Three servos in a drone's pod steer the nose wheel and open two throttles. Each needs a holder on a plywood wall. Origin: the output axis, at the underside of the servo's ears; z points along the output.

1. The wall is the plane x = −45, and nothing may be screwed through it.
2. The servo's body runs from x = −30.3 to 10.1, is 20 mm wide, and reaches 26.7 mm below the ears.
3. Ear holes lie at x = −34.85 and 14.65, y = ±5, for 2.9 × 9.5 mm tapping screws.
4. The lead, 2.5 mm thick, leaves the body at x = 10.1, 22.7 mm below the ears.
5. The pushrod acts 21.6 mm above the ears' underside, with up to 178 N square to the wall, 18 mm to the side of the output axis, or 107 N along it, 30 mm from the axis toward the wall.
6. Engine vibration, oil mist.

36 a year.

As no screw may pass the wall, the cradle is bonded, and the foot's area decides. It is 40 × 30 mm. The worst pull, 178 N square to the wall, acts 37 mm above the foot's middle and 18 mm to its side, and makes 6.5 N m and 3.2 N m. With the pull itself that gives 1.09 + 0.40 + 0.15, about 1.6 MPa, at a corner of the bond, which epoxy holds.

PA12, printed from powder, bears oil and takes tapping screws without inserts. At 36 a year a mould wouldn't pay.

The body is a 20 mm wide trough, open at both sides, since the servo is exactly that wide and needs no side walls. The pocket is 41 mm long and 27.3 mm deep, 0.6 mm more than the servo. A 2.7 mm floor ties the two ends together. Each end is thick enough for two 2.3 mm screw holes, 10 mm deep, and the front one has a 9 × 8 mm way for the lead.

That way is closed for 18.7 mm above, and the servo goes in with only 0.6 mm to spare, so with a plain front end the 2.5 mm lead would be caught. The front end's inner face therefore has a groove 4 mm wide and 3 mm deep, from the top down to the way; it leaves 2.1 mm to the screw holes. The lead is put through the way first, and lies in the groove while the servo goes down.

The model, in FreeCAD:

```python
"""Servo cradle. Holds a servo by its ears; its foot is bonded to a wall."""

import FreeCAD as App
import Part
from FreeCAD import Vector

PILOT = 2.2
WEB_AHEAD = 12
WEB_T = 3
LINK = 60
SERVO_L = 40.4
SERVO_W = 20
SERVO_AXIS = 10.1
SERVO_DOWN = 26.7
SERVO_HOLES = [(x, y) for x in (-34.85, 14.65) for y in (-5, 5)]
CRADLE_BACK, CRADLE_FRONT, CRADLE_DEEP, CRADLE_FOOT = LINK - WEB_AHEAD - WEB_T, 19, 30, (3, 40)


def box_down(x, length, width, depth, top=0):
    """Box centred on (x, 0), going down from top."""
    return Part.makeBox(length, width, depth, Vector(x - length / 2, -width / 2, top - depth))


body = box_down((CRADLE_FRONT - CRADLE_BACK) / 2, CRADLE_FRONT + CRADLE_BACK, SERVO_W, CRADLE_DEEP)
foot = box_down(CRADLE_FOOT[0] / 2 - CRADLE_BACK, *CRADLE_FOOT, CRADLE_DEEP)
cradle = body.fuse(foot).removeSplitter()

cuts = [
    box_down(SERVO_AXIS - SERVO_L / 2, SERVO_L + 0.6, SERVO_W, SERVO_DOWN + 0.6),
    box_down(SERVO_AXIS + 5, 12, 9, 8, top=8 - SERVO_DOWN),  # way for the lead
    # groove for the lead as the servo goes in, 3 deep in the front end
    box_down(SERVO_AXIS + 0.3, 6, 4, SERVO_DOWN - 4),
]
for x, y in SERVO_HOLES:
    cuts.append(Part.makeCylinder(PILOT / 2 + 0.05, 10, Vector(x, y, -10)))
for tool in cuts:
    cradle = cradle.cut(tool)

result = cradle.removeSplitter()
Part.show(result)
```
